From the earth pin of a motor's power socket, fault current has to reach the housing. This part makes that link.

Take the pin's axis as datum. The pin is 1.5 mm thick, made of brass, with a 2.4 mm head underneath, and is welded on. The housing's bare aluminium boss, 5 mm across, has its M3 thread 9.59 mm away, level with the underside of the pin's joint. A toothed washer, 6 mm across, and a button screw clamp the link there.

A plastic frame covers it afterwards. The frame leaves a channel 4.8 mm wide and 1.2 mm high, which ends in a round pocket of 6.6 mm over the screw. The pin's end of the link is moulded into plastic. Nowhere may it carry current worse than the pin does. Coolant mist may reach the shop's motors before they are plugged in. We need 30,000 a year.

Both ends lie at one level, so the link can be flat: a brass stamping, pierced and then blanked. Brass welds readily to the brass pin, and the two are nickel-plated as one piece afterwards, against corrosion. Over the nickel, the pin gets gold. That wouldn't suit the screw end: wet with coolant, gold stands some 0.9 V from the boss's aluminium, which would corrode under the strap and could open the earth. So the 6.2 mm eye is tinned on both faces, at least 5 µm thick; tin stands only about 0.25 V from the aluminium. Each end is dipped in its own plating bath, which keeps the gold off the eye. The tin stops 6 mm from the pin's axis, short of the moulded plastic, which goes in hotter than the 232 °C at which tin melts.

The pin's section is 1.77 mm², and the strap has to beat that at its weakest place. At 1 mm thick and 3.6 mm wide, it keeps 2.1 mm² beside the pin's hole and 3 mm² beside the screw's. One millimetre also leaves 0.2 mm under the roof of the frame's channel, and the width leaves 0.6 mm on each side.

The screw end widens to an eye of 6.2 mm, so the 6 mm toothed washer bites through the tin into brass all round, and still clears the pocket by 0.2 mm. Its hole is 3.2 mm, which gives the M3 screw a little room for the position of the moulded-in end. The corners where the eye meets the strap are rounded to 1 mm.

CAD program (build123d, mm):

```python
"""Earth strap. Leads from the earth contact to a screw of its own in the housing, under the frame's ear."""

from build123d import *

WAY_PITCH = 5
CONTACT_D = 1.5
EARTH_AT = (-3.8, -12)
STRAP_WIDE = 3.6
STRAP_EYE = (3.2, 6.2)  # tinned, without gold: it is clamped to bare aluminium
STRAP_THICK = 1


def corners(x, y):
    return [(x, y), (-x, y), (-x, -y), (x, -y)]


WAYS = corners(WAY_PITCH / 2, WAY_PITCH / 2)
EARTH_WAY = WAYS[2]
STRAP_RUN = Vector(EARTH_AT) - Vector(EARTH_WAY)


def strap_outline():
    with BuildSketch() as strap:
        with Locations((STRAP_RUN.length / 2, 0)):
            SlotCenterToCenter(STRAP_RUN.length, STRAP_WIDE)
        with Locations((STRAP_RUN.length, 0)):
            Circle(STRAP_EYE[1] / 2)
        fillet([v for v in strap.vertices() if 1 < v.X < STRAP_RUN.length], 1)
    return strap.sketch


with BuildPart() as strap:
    extrude(strap_outline(), STRAP_THICK)
    with Locations((0, 0, STRAP_THICK)):
        Hole(CONTACT_D / 2, STRAP_THICK)
    with Locations((STRAP_RUN.length, 0, STRAP_THICK)):
        Hole(STRAP_EYE[0] / 2, STRAP_THICK)

result = strap.part
```
